A gear reducer at a robot's wrist is open on its outer end and runs in grease. Something has to close it. Datum: the outer face of the reducer's flange, z outward; millimetres.

- The flange is 176 across. A round boss of 136 stands 12 above it.
- Twelve M6 screws on a 158 circle hold the reducer to its housing and can hold this part too. The first is 15° from the x axis.
- At x = 79, y = 0 a 6 mm gauge pin must pass through to the flange.
- Grease goes in and out through two M10×1 plugs.
- Stay below z = 35, as the wrist enters narrow openings.
- No drive load; knocks, coolant splash and 0 to 45 °C.
- Low weight. 1,000 a year.

The part is a shallow dome that keeps grease in and takes knocks. I sand-cast it in A356, which is light and gives the dome and its flat rim in one piece.

A register of 136 mm, bored 12.5 mm deep, slips over the reducer's boss and centres the cover. The boss is 12 mm high, so the cover seats on the flange and not on the boss. Above it the dome leaves a grease space up to z = 18 and ends at z = 27.

The rim is spot-faced to 8 mm under the screw heads. The twelve reducer screws pass through it, so the cover needs none of its own. A thirteenth hole lets the gauge pin through. The crown is about 9 mm thick, which gives the M10×1 plugs some 8 mm of thread. They stand 60 mm apart, so fresh grease has to cross the space before it leaves. Bare metal faces would weep, so liquid gasket goes on the rim, between the register and the screw holes, and on the plugs' threads.

The part in CadQuery (millimetres):

```python
"""Reducer cover."""

import cadquery as cq

STOCK = 3
LEAD_IN = 0.5
CLEAR = 6.6  # M6 screws, and the gauge pin, which passes this cover with play
RED_B_BODY, RED_B_FLANGE, RED_B_CIRCLE = 136, 176, 158
B_COVER_T, B_COVER_H = 8, 27
B_PORTS = [(x, 0) for x in (-30, 30)]
REGISTER = 12.5

# half section (radius, z), with the joint face and the register machined
flange_foot = RED_B_FLANGE / 2 - 0.5 * STOCK / (B_COVER_T + 1 + STOCK)
profile = [
    (0, 18),
    (50, 18),
    (61, REGISTER),
    (RED_B_BODY / 2, REGISTER),
    (RED_B_BODY / 2, LEAD_IN),
    (RED_B_BODY / 2 + LEAD_IN, 0),
    (flange_foot, 0),
    (RED_B_FLANGE / 2 - 0.5, B_COVER_T + 1),
    (73, B_COVER_T + 1),
    (72, 17),
    (50, B_COVER_H),
    (0, B_COVER_H),
]
rounds = [
    (50, 18, 6),
    (RED_B_FLANGE / 2 - 0.5, B_COVER_T + 1, 2),
    (73, B_COVER_T + 1, 2),
    (72, 17, 5),
    (50, B_COVER_H, 12),
]

section = cq.Sketch().polygon(profile + profile[:1])
for u, v, radius in rounds:
    corner = cq.selectors.NearestToPointSelector((u, v, 0))
    section = section.reset().vertices(corner).fillet(radius)
section = section.reset()

cover = cq.Workplane("XZ").placeSketch(section).revolve(360, (0, 0, 0), (0, 1, 0))

# screw holes, spot faced down to the flange thickness
spot_top = cq.Workplane("XY", origin=(0, 0, B_COVER_T + 8))
cover = (
    cover.copyWorkplane(spot_top)
    .polarArray(RED_B_CIRCLE / 2, 15, 360, 12)
    .cboreHole(CLEAR, 11, 8)
)

# way for the gauge pin
cover = (
    cover.copyWorkplane(spot_top)
    .pushPoints([(RED_B_CIRCLE / 2, 0)])
    .cboreHole(CLEAR, 11, 8)
)

# grease ports
cover = (
    cover.copyWorkplane(cq.Workplane("XY", origin=(0, 0, B_COVER_H + 1)))
    .pushPoints(B_PORTS)
    .cboreHole(10, 18, 2)
)

result = cover
```
